This beam crosses one end of a lifting frame and carries a sliding leg under each of its ends. Datum: the middle of the beam.

- Two lengthwise beams, 120 mm deep, meet one side of it at ±450 mm, flush above and below.
- Under each end lies a ball rail, 160 mm long and centred at ±836 mm, on three M6 screws 60 mm apart that pass right through to the top.
- A 30 mm spacer tube with a shaft in it crosses at -245 mm, 4 mm below mid-height, and turns.
- On top are M5 screws: a pair 80 mm apart centred at -245 mm, and a pair 56 mm apart at -400 mm.
- A 3 mm plate is welded over each end, which makes 1840 mm overall.

Each leg hangs 0.74 kN at ±835 mm and, when gripping, adds a bending couple of 540 N m. The grip works 0.8 m lower, so stiffness matters. The overall limit is 1900 mm. Damp air; 40 a year.

The neighbours set the depth, so I take 120 x 80 x 2.5 mm box tube in S235, sawn to 1834 mm. That just covers the outer ends of the ball rails at 916 mm.

Outside the lengthwise beams each end is a 385 mm cantilever. The leg's weight gives 0.28 kN m and the grip 0.54 kN m. Over a section modulus of 32.6 cm³ that is 25 MPa. The grip's couples at the two ends bend the whole beam between them, the middle too. Each end tilts by 540 N m x 0.835 m / (210 GPa x 196 cm⁴) = 0.0011 rad, which moves the leg's foot about 0.9 mm, little enough.

The rail screws would crush the hollow tube, so their holes are 12.2 mm, to take welded-in sleeves. A 36 mm hole through both sides clears the turning spacer by 3 mm all round. The M5 screws get 7 mm holes for flush rivet nuts. All holes are drilled in a jig, and the welded frame is powder coated.

The part in CadQuery (millimetres):

```python
"""Leg beam."""

import cadquery as cq

LEG_BEAM = (120, 80, 2.5)
CAP_T = 3
CRUSH = {6: (12, 2.5), 8: (14, 2.5), 10: (16, 2.5), 12: (20, 3)}  # sleeves welded in where a bolt would crush a tube: diameter, wall
CRUSH_HOLE = {bolt: d + 0.2 for bolt, (d, _) in CRUSH.items()}
RIVET_NUT, RIVET_HEAD = {3: (5, 9), 4: (6, 10), 5: (7, 12), 6: (9, 14)}, 0.6  # for screws in a tube's wall: hole, length
LOW_Z = 1612
LOW_MID = LOW_Z + LEG_BEAM[0] / 2
LOW_W = 1840
BALL_RAIL_X = 836
BALL_RAIL_PITCH = 60
GRIP_X = -245
GRIP_Z = 1668
GRIP_PORT = 36
BRACKET_SCREWS = 80
HUB_X, HUB_SCREWS = -400, 56
BOTH = (-1, 1)  # left and right, or near and far


def tube(stock, length):
    """A length of box tube along x, centred. Its depth stands upright."""
    depth, width, wall = stock
    bore = cq.Workplane("XY").box(length, width - 2 * wall, depth - 2 * wall).edges("|X").fillet(wall)
    return cq.Workplane("XY").box(length, width, depth).edges("|X").fillet(2 * wall).cut(bore)


BALL_RAIL_HOLES = [BALL_RAIL_X + k * BALL_RAIL_PITCH for k in (-1, 0, 1)]

top = cq.Workplane("XY", origin=(0, 0, LEG_BEAM[0] / 2))
side = cq.Workplane("XZ", origin=(0, -LEG_BEAM[1] / 2, 0))

result = (
    tube(LEG_BEAM, LOW_W - 2 * CAP_T)
    .copyWorkplane(side)
    .pushPoints([(GRIP_X, GRIP_Z - LOW_MID)])
    .hole(GRIP_PORT, LEG_BEAM[1])
    .copyWorkplane(top)
    .pushPoints([(s * x, 0) for s in BOTH for x in BALL_RAIL_HOLES])
    .hole(CRUSH_HOLE[6], LEG_BEAM[0])
    # Countersunk holes for flush rivet nuts.
    .copyWorkplane(top)
    .pushPoints([(x + s * span / 2, 0) for x, span in ((GRIP_X, BRACKET_SCREWS), (HUB_X, HUB_SCREWS)) for s in BOTH])
    .cskHole(RIVET_NUT[5][0], RIVET_NUT[5][0] + 2 * RIVET_HEAD, 90, LEG_BEAM[2])
)
```
